- Floor of an indoor transformer case, 400 a year. It carries core and coils, admits cooling air and holds the cable entries.
- Datum: middle of the underside; x lengthways, z up. Sizes in mm.
- End walls, 2 thick and 302 deep, have inner faces at x ±303 and pass down to the ground. Their 22 wide flanges face outward at y ±158.5, z 6 to 96, each with an M5 nut at x ±294, z 50.
- Two rails, 98 × 313, rest at x ±222 and bring 950 N each, jolts included, centred 12 toward the near side.
- Near side: two 33.4 pipe threads at x ±214, z 69. Far side: the same two places, closed until needed.
- Panel ledges inside have their tops at z 96 (near) and 104 (far). The near panel must be lapped by 8.
- Air enters between the rails; a 12.5 probe must not.

The floor has to pass 950 N from each rail to the end walls and still be open to air. I use 1.5 mm DC01 sheet, turret-punched, bent and powder-coated, because standard punches suit 400 a year.

The long sides turn up as lips 104 high, which work as beams on edge. A rail's near end puts 950 × 172 / 320 = 511 N on its lip, 81 from the wall: 41 N m. The same height laps the near panel by 8 and backs the far ledge.

Flanges 25 high meet the end walls. The floor's ends are notched 304 wide, so that the 302 walls can pass down.

Seventy-five slots of 51 × 10 give 0.037 m² and stop the probe. Their five columns end 143.5 from the middle; a sixth would reach the rails' edges at 173.

The near entries are 34.5 holes. The far ones are knockouts, with their slugs sheared 1 inward.

CAD program (CadQuery, mm):

```python
"""Floor pan. Slotted floor with a lip on each long side and a welding flange at each end; underside on z = 0."""

import cadquery as cq

SIDES = (-1, 1)
CASE_W = 610
CASE_D = 320
SKIN = 1.5  # cover, panels and pan; also their inside bend radius
WALL = 2  # end walls and rails; also their inside bend radius
FLOOR_Z = 50  # underside of the pan
LIP_Z = 154  # top edge of the pan's lips
FOOT_L = 302
RELIEF = 2  # the notches are this much wider than the walls
PAN_FLANGE_H, PAN_FLANGE_L = 25, 296
PAN_NOTCH = 6  # the walls pass down through the ends of the floor
SLOT_L, SLOT_W = 51, 10
SLOT_PITCH, ROW_PITCH = 59, 18.5
INLET_COLUMNS, INLET_ROWS = 5, 15
SCREW_IN = 11  # case screws, from the ends
SCREW_X = CASE_W / 2 - SCREW_IN
LIP_SCREW_Z = 100
SCREW_CLEAR = 7
ENTRY_X, ENTRY_Z, ENTRY_HOLE = 214, 119, 34.5
KNOCKOUT_STEP = 1  # each slug is sheared this far inward
UP = (True, True, False)


def channel(length, width, height):
    """Sheet bent up along both sides, running along x; width and height are outside sizes."""
    outside = cq.Workplane().box(length, width, height, centered=UP).edges("|X and <Z").fillet(2 * SKIN)
    inside = (
        cq.Workplane(origin=(0, 0, SKIN))
        .box(length, width - 2 * SKIN, height, centered=UP)
        .edges("|X and <Z")
        .fillet(SKIN)
    )
    return outside.cut(inside)


notches = (
    cq.Workplane()
    .pushPoints([(s * CASE_W / 2, 0) for s in SIDES])
    .rect(2 * PAN_NOTCH, FOOT_L + RELIEF)
    .extrude(SKIN)
)
flanges = channel(PAN_FLANGE_L, CASE_W - 2 * WALL, PAN_FLANGE_H).rotate((0, 0, 0), (0, 0, 1), 90)
slots = (
    cq.Workplane()
    .rarray(SLOT_PITCH, ROW_PITCH, INLET_COLUMNS, INLET_ROWS)
    .slot2D(SLOT_L, SLOT_W)
    .extrude(SKIN)
)
screws = (
    cq.Workplane("XZ")
    .pushPoints([(s * SCREW_X, LIP_SCREW_Z - FLOOR_Z) for s in SIDES])
    .circle(SCREW_CLEAR / 2)
    .extrude(CASE_D, both=True)
)
entry_points = [(s * ENTRY_X, ENTRY_Z - FLOOR_Z) for s in SIDES]
entries = cq.Workplane("XZ").pushPoints(entry_points).circle(ENTRY_HOLE / 2).extrude(CASE_D)

# the far entries are still shut
recesses = (
    cq.Workplane("XZ", origin=(0, CASE_D / 2, 0))
    .pushPoints(entry_points)
    .circle(ENTRY_HOLE / 2)
    .extrude(KNOCKOUT_STEP)
)
slugs = (
    cq.Workplane("XZ", origin=(0, CASE_D / 2 - KNOCKOUT_STEP, 0))
    .pushPoints(entry_points)
    .circle(ENTRY_HOLE / 2)
    .extrude(SKIN)
)

result = (
    channel(CASE_W, CASE_D, LIP_Z - FLOOR_Z)
    .cut(notches)
    .union(flanges)
    .cut(slots)
    .cut(screws)
    .cut(entries)
    .cut(recesses)
    .union(slugs)
)
```
